- Locks an end-stop screw on the outer face of an aluminium cover.
- Screw: M5 x 0.8, standing 5.4 to 6.4 mm out of the cover depending on its setting, with a key socket in its end.
- A spanner must hold the nut while a key holds the screw.
- Air fittings leave a free circle of 9 mm radius round the screw.
- The screw takes repeated pushes of 608 N, carried by the cover's own thread; the nut only keeps it from turning.
- Dry indoor use. 1,000 a year, two per product.

The cover's thread carries the stop's load, so this nut can be thin. At 2.2 mm it holds 2.75 turns of thread, enough to clamp, and at least 3.2 mm of screw stays visible for the key.

Flats 9 mm apart make 10.4 mm over the corners. That leaves almost 4 mm all round for a thin spanner inside the free circle, and a broad face on the soft aluminium. Corners are crowned on both sides, so the nut fits either way round and does not dig into the cover.

Hexagon bar already has the flats. The nut is tapped and parted from it in free-cutting steel, which threads cleanly, and zinc plated for indoor use.

The model, in FreeCAD:

```python
"""Lock nut."""

import math
import FreeCAD as App
import Part
from FreeCAD import Vector

EDGE = 0.3  # broken edges and lead-ins
STOP_THREAD_D = 5
NUT_FLATS = 9
NUT_T = 2.2


def half_section(*points):
    """A turned outline of (diameter, z) corners."""
    corners = [Vector(d / 2, 0, z) for d, z in points]
    return Part.Face(Part.makePolygon(corners + corners[:1]))


def hexagon(flats, z):
    radius = flats / 2 / math.cos(math.radians(30))
    angles = [math.radians(60 * i) for i in range(6)]
    corners = [Vector(radius * math.cos(a), radius * math.sin(a), z) for a in angles]
    return Part.Face(Part.makePolygon(corners + corners[:1]))


def hexagon_blank(flats, z, height):
    """The half section that crowns a hexagon's corners on both sides."""
    corners = flats / math.cos(math.radians(30)) + 0.1
    return half_section((0, z), (flats - 0.1, z), (corners, z + EDGE), (corners, z + height - EDGE), (flats - 0.1, z + height), (0, z + height))


nut = hexagon(NUT_FLATS, 0).extrude(Vector(0, 0, NUT_T))
blank = hexagon_blank(NUT_FLATS, 0, NUT_T).revolve(Vector(0, 0, 0), Vector(0, 0, 1), 360)
nut = nut.common(blank)
nut = nut.cut(Part.makeCylinder(STOP_THREAD_D / 2, NUT_T + 2, Vector(0, 0, -1)))

result = nut.removeSplitter()
Part.show(result)
```
